- Stops the front bearing of a servo motor from moving rearward or creeping round in its aluminium seat.
- Datum: the bearing's rear face, on the motor axis.
- Bearing: outer ring 52 mm outside and 43.9 mm inside. It stands 0.08 to 0.2 mm proud of the hub round it.
- Hub: three M4 threads on a 60 mm circle, at 90°, 210° and 330°.
- The shaft turns inside: 31 mm across up to 4.8 mm behind the datum, then 34 mm.
- The winding's resin begins 5.8 mm behind the datum. Screw heads, 2.2 mm high, must fit in front of it.
- Load: 98 N of thrust rearward, with vibration, at up to about 100 °C.
- 20,000 a year.

The retainer should press on the bearing before it reaches the hub, so a plain flat ring is enough: the proud outer ring takes the nip from the three screws.

I stamp it from DC01 sheet, 3 mm thick. With the 2.2 mm heads that makes 5.2 mm and leaves 0.6 mm to the resin. The thrust is only 98 / 3 = 33 N per screw.

The bore is 45 mm. It covers 3.5 mm of the outer ring all round, keeps off the bearing's seal and clears the shaft by 7 mm. The outside is 72 mm, which leaves 3.75 mm of steel beyond the 4.5 mm screw holes, more than the sheet's thickness, so they can be pierced without bulging the rim.

Tumbling takes off burrs that could tilt it on the bearing or come loose inside the motor. Zinc plating keeps rust away.

The part in CadQuery (millimetres):

```python
"""Bearing retainer."""

import cadquery as cq

RETAINER_D = 72
RETAINER_BORE = 45
RETAINER_T = 3
RETAINER_PCD = 60
CLEAR = {3: 3.4, 4: 4.5, 5: 5.5}  # clearance holes

result = (
    cq.Workplane("XY")
    .circle(RETAINER_D / 2)
    .circle(RETAINER_BORE / 2)
    .extrude(RETAINER_T)
    .faces(">Z")
    .workplane(origin=(0, 0, RETAINER_T))
    .polarArray(RETAINER_PCD / 2, 90, 360, 3)
    .hole(CLEAR[4])
)
```
